Fixed base of a bench robot arm, 300 a year, indoors. Datum: middle of the underside, x forward, z up.

- Below: four M10 bolts on a 150 mm square; two 6 mm dowels at x -55, y ±80; a sheet lid with four M3 screws on a 95 mm circle.
- Centre: an upright drive, 107 mm across, lands at z 116 on eight M5 screws (96 mm circle). Its motor fits an 80 mm circle and hangs to z 4. The motor's two plugs face the rear at y ±17, z 14, and their cables leave through the column.
- Above: a turning plate at z 166. Its lug (radius 88.5 to 103.5, down to z 155, 9° wide, at -25°) must stop just past ±165°. Its 2 mm zero notch, at 155° and radius 103 outward, needs a matching mark in the base.
- A 13.5 mm cable loops round the drive. Its bracket sits at z 15, radius 72.5, 200°, on two M3 screws 10 mm apart.
- Rear face x -118, where the cables enter: connector box, M4 at y ±49.5, z 39 and 125; board bracket, M3 at y 49.5, z 62 and 102; earth screw, M4 at y -49.5, z 92.
- Loads: 167 N m twist, 260 N m overturning.

The base must hold a drive in its middle and still leave a free ring for the cable. That calls for one hollow body with a column inside, which a sand casting in A356 gives with a single core. Machining it from solid would remove most of the block.

- The column has an 84 mm bore, 2 mm clear of the motor all round, and a wall that thins from 13 mm at the floor to 8 mm, then widens under the drive's seat.
- The barrel's wall is 5 mm. The cable's ring is 33 mm wide at most and about 24 mm at the column's head, enough for 13.5 mm.
- The foot is 180 mm square and 15 mm thick. Overturning toward a side loads each of the two far bolts with 260 / (2 x 0.15) = 870 N.
- An 11 mm rib and a 16 mm post at radius 110 rise from the rear box's roof, opposite the lug. They take a rubber buffer.

The foot is milled first and is the datum for the drive's seat. Cast faces carry 2.5 mm for machining, but the bolts' seats 1.5 mm, and the rear face 2.4 to 5 mm because of its draft.

The part in build123d (millimetres):

```python
"""Base."""

import math
from functools import cache
from typing import NamedTuple
from build123d import *

WAYS = {"+X": (1, 0, 0), "-X": (-1, 0, 0), "+Y": (0, 1, 0), "-Y": (0, -1, 0), "+Z": (0, 0, 1), "-Z": (0, 0, -1)}
ACROSS = {"+X": "+Y", "-X": "-Y", "+Y": "-X", "-Y": "+X", "+Z": "+X", "-Z": "+X"}
PITCH = {3: 0.5, 4: 0.7, 5: 0.8, 6: 1.0, 8: 1.25, 10: 1.5, 12: 1.0}  # ISO metric, coarse but for M12, which is fine
CLEAR = {3: 3.4, 4: 4.5, 5: 5.5, 6: 6.6, 8: 9, 10: 11}  # ISO 273, medium
FLIP = Rot(180, 0, 0)


class Holes(NamedTuple):
    """Like holes. Each place lies on a hole's mouth, with its z out of the metal."""
    places: list
    d: float
    depth: float
    kind: str = "drilled"  # or tapped, reamed
    blind: bool = False
    sink: tuple = ()  # counterbore: diameter, depth


class Seat(NamedTuple):
    """A machined round recess with a flat floor. A fit is H7 and has a lead-in."""
    place: Location
    d: float
    depth: float
    fit: bool = False


class Pocket(NamedTuple):
    """A milled recess with round corners, or a slot with round ends."""
    place: Location
    length: float
    width: float
    corner: float
    depth: float


def at(way, x=0, y=0, z=0):
    """A place whose z points that way."""
    return Plane((x, y, z), WAYS[ACROSS[way]], WAYS[way]).location


def up(height):
    return Pos(0, 0, height)


def polar(radius, angle):
    return radius * math.cos(math.radians(angle)), radius * math.sin(math.radians(angle))


def ring(place, circle, count, start=0):
    return [place * Pos(*polar(circle / 2, start + 360 * k / count)) for k in range(count)]


def corners(place, length, width):
    return [place * Pos(i * length / 2, j * width / 2) for i, j in ((1, 1), (-1, 1), (-1, -1), (1, -1))]


def lifted(places, height):
    return [place * up(height) for place in places]


def opposite(places, height=0):
    """The same axes, seen from the other side."""
    return [place * up(height) * FLIP for place in places]


def slot(place, length, width, depth):
    return Pocket(place, length, width, width / 2, depth)


def mark(place, length, depth=1.5):
    """A zero mark. It and the turning plate's notch take one 2 mm blade when the arm faces forward"""
    return slot(place, length, 2, depth)


STOCK = 2.5  # machining allowance of the castings
DRAFT = 1.5
LEAD_IN = 0.5
EDGE_BREAK = 0.5  # on cut edges that a hand meets


class Gear(NamedTuple):
    """A strain wave unit. Lengths run back from the output face."""
    d: float
    length: float
    circle: float
    screw: int
    screws: int
    nose_d: float  # the crossed roller bearing's outer ring
    nose_l: float
    out_d: float
    out_proud: float
    out_l: float
    out_circle: float
    out_screw: int
    out_screws: int
    out_bore: float
    cup_d: float
    oring: tuple


GEAR_25 = Gear(107, 43, 96, 5, 8, 86, 18.5, 58, 4, 15, 42, 8, 8, 20, 64, (82, 2))
ADAPTER_T = 10
BRACKET_SCREW_Y = 11.5
BRACKET_SCREWS = [Pos(x, BRACKET_SCREW_Y) for x in (-5, 5)]
FOOT, FOOT_R, FOOT_BOLTS = 180, 18, 150
FOOT_T, FOOT_SEAT_Z = 15, 13.5
BASE_PARTING = 13
BARREL_R, BARREL_TOP_R, BASE_H, BASE_WALL, BASE_FLOOR, FOOT_BLEND = 89, 86, 165, 5, 15, 5
BOX_FACE_X, BOX_HALF, BOX_TOP = -118, 61, 149
BOX_MOUTH, BOX_MID_Z = (88, 104), 78
BASE_SOLE, BASE_RIM, BASE_BACK = at("-Z"), at("+Z", z=BASE_H), at("-X", BOX_FACE_X)
COLUMN_BORE_R, COLUMN_R, COLUMN_ROOT_R, COLUMN_HEAD_R, COLUMN_TOP = 42, 50, 55, 58, 130
PLUG_WINDOW, PLUG_WINDOW_Z = (46, 18), 23
DRIVE_1 = Pos(0, 0, 169) * Rot(0, 0, -90)
STACK_25 = GEAR_25.length + ADAPTER_T
DECK_Z = DRIVE_1.position.Z - STACK_25
BASE_GEAR_SEAT = Seat(at("+Z", z=COLUMN_TOP), GEAR_25.d, COLUMN_TOP - DECK_Z, True)
BASE_COLUMN_FACE = Seat(at("+Z", z=COLUMN_TOP + STOCK), 2 * COLUMN_HEAD_R + 4, STOCK)
BASE_GEAR_TAPS = Holes(ring(DRIVE_1 * up(-STACK_25), GEAR_25.circle, GEAR_25.screws), 5, 12, "tapped", True)
BASE_BOLTS = Holes(corners(at("+Z", z=FOOT_SEAT_Z), FOOT_BOLTS, FOOT_BOLTS), CLEAR[10], FOOT_SEAT_Z)
BASE_SPOT_FACES = Holes(lifted(BASE_BOLTS.places, FOOT_T - FOOT_SEAT_Z), 22, FOOT_T - FOOT_SEAT_Z)
BASE_PINS = Holes([at("-Z", -55, y) for y in (-80, 80)], 6.02, 9, "reamed", True)
BASE_LID_SEAT = Seat(at("-Z"), 104, 3.5)
BASE_LID_TAPS = Holes(ring(at("-Z", z=BASE_LID_SEAT.depth), 95, 4, 45), 3, 6, "tapped", True)
LOOP_R = 61
LOOP_ANGLE = 200
BASE_BRACKET = Rot(0, 0, LOOP_ANGLE - 90) * Pos(0, LOOP_R, BASE_FLOOR)
BASE_BRACKET_TAPS = Holes(opposite([BASE_BRACKET * p for p in BRACKET_SCREWS], -BASE_FLOOR), 3, BASE_FLOOR, "tapped")
BASE_BOX_TAPS = Holes([at("-X", BOX_FACE_X, y, z) for y in (-49.5, 49.5) for z in (39, 125)], 4, 10, "tapped", True)
BASE_BOARD_TAPS = Holes([at("-X", BOX_FACE_X, 49.5, z) for z in (62, 102)], 3, 8, "tapped", True)
BASE_EARTH_TAP = Holes([at("-X", BOX_FACE_X, -49.5, 92)], 4, 10, "tapped", True)
LUG_ANGLE = -25
STOP_1 = Rot(0, 0, LUG_ANGLE + 180) * up(BOX_TOP)  # the fixed stop that it meets: a rib and a post on the box's roof
STOP_1_RIB, STOP_1_POST_R, STOP_1_POST_D = 11, 110, 16
BASE_MARK = mark(STOP_1 * Pos(STOP_1_POST_R, 0, BASE_H - BOX_TOP), 20)


def polygon(points, plane=Plane.XY, radius=0):
    with BuildSketch(plane) as sketch:
        with BuildLine():
            Polyline(*points, close=True)
        make_face()
        if radius:
            fillet(sketch.vertices(), radius)
    return sketch.sketch


def disc(place, d):
    with BuildSketch(Plane(place)) as sketch:
        Circle(d / 2)
    return sketch.sketch


def slab(place, length, width, corner=0):
    with BuildSketch(Plane(place)) as sketch:
        if 2 * corner == width:
            SlotOverall(length, width)
        elif corner:
            RectangleRounded(length, width, corner)
        else:
            Rectangle(length, width)
    return sketch.sketch


def chamfered(profile):
    """The corners of a turned section (r, z), where (r, z, c) is a corner with a chamfer c."""
    points = []
    for k, (r, z, *size) in enumerate(profile):
        for other in (profile[k - 1], profile[(k + 1) % len(profile)]) if size else ():
            share = size[0] / math.dist((r, z), other[:2])
            points.append((r + share * (other[0] - r), z + share * (other[1] - z)))
        if not size:
            points.append((r, z))
    return points


def half_section(profile):
    return polygon(chamfered(profile), Plane.XZ)


def pilot_drill(holes):
    """The drill that goes before the tap or reamer: its diameter, and how deep it cuts in full."""
    if holes.kind == "tapped":
        return round(holes.d - PITCH[holes.d], 1), holes.depth + holes.blind * 2 * PITCH[holes.d]
    if holes.kind == "reamed":
        return round(holes.d - 0.2, 1), holes.depth + holes.blind
    return holes.d, holes.depth


def drill(*patterns):
    for holes in patterns:
        r = holes.d / 2
        steps = [(holes.sink[0] / 2, 0), (holes.sink[0] / 2, -holes.sink[1]), (r, -holes.sink[1])] if holes.sink else [(r, 0)]
        steps.append((r, -holes.depth))
        d, depth = pilot_drill(holes)
        if holes.blind and d < holes.d:
            steps += [(d / 2, -holes.depth), (d / 2, -depth)]
        point = depth + holes.blind * d / 2 / math.tan(math.radians(70))
        with Locations(*holes.places):
            add(turned([(0, 0), *steps, (0, -point)]), mode=Mode.SUBTRACT)


def bore(*seats):
    for seat in seats:
        r = seat.d / 2
        mouth = [(r + LEAD_IN, 0), (r, -LEAD_IN)] if seat.fit else [(r, 0)]
        with Locations(seat.place):
            add(turned([(0, 0), *mouth, (r, -seat.depth), (0, -seat.depth)]), mode=Mode.SUBTRACT)


def mill(*pockets):
    for pocket in pockets:
        extrude(slab(*pocket[:4]), amount=-pocket.depth, mode=Mode.SUBTRACT)


def face_off(*places):
    """Takes away all that stands beyond each place."""
    for place in places:
        extrude(slab(place, 900, 900), amount=300, mode=Mode.SUBTRACT)


def break_edges(builder, *places):
    """Chamfers the outline of the flat face at each place."""
    for plane in map(Plane, places):
        face = builder.faces().filter_by(plane).filter_by(lambda f: plane.contains(f.center(), 0.01)).sort_by(SortBy.AREA)[-1]
        chamfer(face.outer_wire().edges(), EDGE_BREAK)


def turned(profile, *patterns):
    with BuildPart() as part:
        revolve(half_section(profile), Axis.Z)
        drill(*patterns)
    return part.part


@cache
def base_skin():
    """The base as cast: foot, barrel, and the root of the connector box with axis 1's stop."""
    parting = up(BASE_PARTING)
    with BuildPart() as skin:
        length = -BOX_FACE_X + 2 * STOCK
        extrude(slab(parting * Pos(-length / 2, 0), length, 2 * BOX_HALF), amount=BOX_TOP - BASE_PARTING, taper=1.1)
        fillet(skin.edges().group_by(Axis.Z)[-1].filter_by(Axis.X), 6)
        revolve(half_section([(0, BASE_PARTING), (BARREL_R, BASE_PARTING), (BARREL_TOP_R, BASE_H + STOCK), (0, BASE_H + STOCK)]), Axis.Z)
        add(base_foot())
        add(foot_blend())
        extrude(stop_section(STOP_1 * up(-2)), amount=BASE_H + STOCK - BOX_TOP + 2, taper=1.1)
    return skin.part


def stop_section(place, inset=0):
    """A rib from the barrel out to a round post, which keeps the buffer on."""
    with BuildSketch(Plane(place)) as sketch:
        with Locations((STOP_1_POST_R, 0)):
            Circle(STOP_1_POST_D / 2 - inset)
            Rectangle(STOP_1_POST_R - BARREL_TOP_R + 3, STOP_1_RIB - 2 * inset, align=(Align.MAX, Align.CENTER))
    return sketch.sketch


def foot_blend():
    """Between barrel and foot. It runs out at the foot's sides."""
    with BuildPart() as blend:
        extrude(disc(up(FOOT_T - 1), 2 * (BARREL_R + FOOT_BLEND) - 1), amount=FOOT_BLEND + 1)
        with Locations(up(FOOT_T + FOOT_BLEND - 0.1)):
            Torus(BARREL_R + FOOT_BLEND - 0.3, FOOT_BLEND, mode=Mode.SUBTRACT)
        extrude(slab(up(FOOT_T - 1), FOOT - 1.6, FOOT - 1.6), amount=FOOT_BLEND + 1, taper=DRAFT, mode=Mode.INTERSECT)
    return blend.part


def base_foot():
    with BuildPart() as foot:
        extrude(slab(up(BASE_PARTING), FOOT, FOOT, FOOT_R), amount=FOOT_T - BASE_PARTING, taper=20)
        extrude(slab(at("-Z", z=BASE_PARTING), FOOT, FOOT, FOOT_R), amount=BASE_PARTING + STOCK, taper=DRAFT)
    return foot.part


@cache
def base_room():
    """The core: the ring in which the cable loop rolls, the motor's column, and the way to the connector box"""
    top, head = BASE_H + 2 * STOCK, COLUMN_TOP + STOCK
    with BuildPart() as room:
        revolve(polygon([(COLUMN_ROOT_R, BASE_FLOOR), (BARREL_R - BASE_WALL, BASE_FLOOR), (BARREL_TOP_R - BASE_WALL, top + 4), (COLUMN_HEAD_R, top + 4),
                         (COLUMN_HEAD_R, DECK_Z - 10), (COLUMN_R, DECK_Z - 34)], Plane.XZ, 5), Axis.Z)
        seat = GEAR_25.d / 2 - STOCK
        revolve(half_section([(0, -2 * STOCK), (COLUMN_BORE_R, -2 * STOCK), (COLUMN_BORE_R, DECK_Z + STOCK), (seat, DECK_Z + STOCK), (seat, head),
                              (COLUMN_HEAD_R + 8, head), (COLUMN_HEAD_R + 8, top + 4), (0, top + 4)]), Axis.Z)
        extrude(slab(at("-X", -COLUMN_HEAD_R - 1, 0, BOX_MID_Z + 2.5), 2 * (BOX_HALF - BASE_WALL - 2), BOX_TOP - BASE_PARTING - 2 * BASE_WALL, 5), amount=-BOX_FACE_X - COLUMN_HEAD_R - 15)
        extrude(slab(at("-X", -90, 0, BOX_MID_Z), *BOX_MOUTH, 10), amount=-BOX_FACE_X - 90 + 3 * STOCK)
        extrude(slab(at("-X", -20, 0, PLUG_WINDOW_Z), *PLUG_WINDOW, 8), amount=40)  # for the motor's plugs
    return room.part


with BuildPart() as base:
    add(base_skin())
    add(base_room(), mode=Mode.SUBTRACT)
    face_off(BASE_SOLE, BASE_RIM, BASE_BACK)
    break_edges(base, BASE_SOLE, BASE_RIM, BASE_BACK)
    bore(BASE_COLUMN_FACE, BASE_GEAR_SEAT, BASE_LID_SEAT)
    mill(BASE_MARK)
    drill(BASE_GEAR_TAPS, BASE_SPOT_FACES, BASE_BOLTS, BASE_PINS, BASE_LID_TAPS, BASE_BRACKET_TAPS, BASE_BOX_TAPS, BASE_BOARD_TAPS, BASE_EARTH_TAP)

result = base.part
```
